Water tubes leave a vacuum pump through two seals in its wall. This is the fixed half of one seal. Lengths run outward from its inner end, which lies 260 mm from the pump's axis.
- Shell: steel, 549.8 mm outside, 5 wall, with a 32.4 mm hole whose axis passes 48.5 beside the pump's. Permanent, vacuum-tight joint.
- Tube: 12.7 mm. It is put in from inside, tilted by up to 15°, then swung level; in use it swings 0.7°.
- O-ring 12.29 × 3.53 round the tube, put in from outside, to be squeezed 20 to 28%.
- A loose ring holds the O-ring in with a nose 17.9 mm across and 3.2 long, and its 21.5 mm collar stops on this part's outer end, at 35. A hand nut, M24 × 1.5, holds that ring.
- 300 a year.

The tube comes in crooked, so the inner end is a flared mouth, 28 mm narrowing to 14 over 25 mm. That is 15.6° a side, just more than the tilt. The 14 mm throat leaves 0.65 mm round the level tube.

From 27 outward the bore is 18.1 mm. The O-ring then has 2.7 mm between tube and wall, a squeeze of (3.53 − 2.7) / 3.53 = 23.5%. A chamfer at the end leads the ring in. The ring measures about 19.6 mm on the tube, so a chamfer of 0.5 mm a side, which opens to only 19.1, would let it catch on the rim, and it could be cut. This one opens to 20 mm over the last 3 mm, and leaves the collar 0.75 mm of end face all round to stop on. The full bore then ends at 32, still beyond the O-ring's room, which ends at 35 − 3.2 = 31.8.

Outside, a 32 mm barrel fits the shell's hole and runs to 22, clear of the curved wall, so there is room to weld. The M24 thread follows, with a relief groove at its root. Mild steel welds to the shell. Thread and O-ring seat are turned in one chucking, so they run true to each other, and the mouth is turned from the other end.

The model, in FreeCAD:

```python
"""Gland body."""

import FreeCAD as App
import Part
from FreeCAD import Vector

LEAD_D, LEAD_L = 20, 3  # the end chamfer opens wider than the O-ring on its tube, to lead it in
RELIEF_W = 3.15
RELIEF_DEEP = 1.15
GLAND_D, GLAND_L, GLAND_BARREL, GLAND_M = 32, 35, 22, 24
GLAND_MOUTH, GLAND_THROAT, GLAND_SEAT = 28, 14, 27  # the flared mouth lets the tube in tilted
GLAND_BORE = 18.1


def turned(*outline):
    """A solid of revolution about z from its corners (r, z)."""
    points = [Vector(x, 0, z) for x, z in outline]
    face = Part.Face(Part.makePolygon(points + points[:1]))
    return face.revolve(Vector(0, 0, 0), Vector(0, 0, 1), 360)


GLAND_FLARE = [(GLAND_MOUTH / 2, 0), (GLAND_THROAT / 2, GLAND_SEAT - 2)]
GLAND_POCKET = [(LEAD_D / 2, GLAND_L), (GLAND_BORE / 2, GLAND_L - LEAD_L), (GLAND_BORE / 2, GLAND_SEAT)]

r = GLAND_M / 2
GLAND_RELIEF = [(r, GLAND_BARREL + RELIEF_W), (r - RELIEF_DEEP, GLAND_BARREL + RELIEF_W),
                (r - RELIEF_DEEP, GLAND_BARREL)]

result = turned(*GLAND_FLARE, (GLAND_THROAT / 2, GLAND_SEAT), *GLAND_POCKET[::-1],
                (r - 1, GLAND_L), (r, GLAND_L - 1), *GLAND_RELIEF,
                (GLAND_D / 2, GLAND_BARREL), (GLAND_D / 2, 0))
Part.show(result)
```
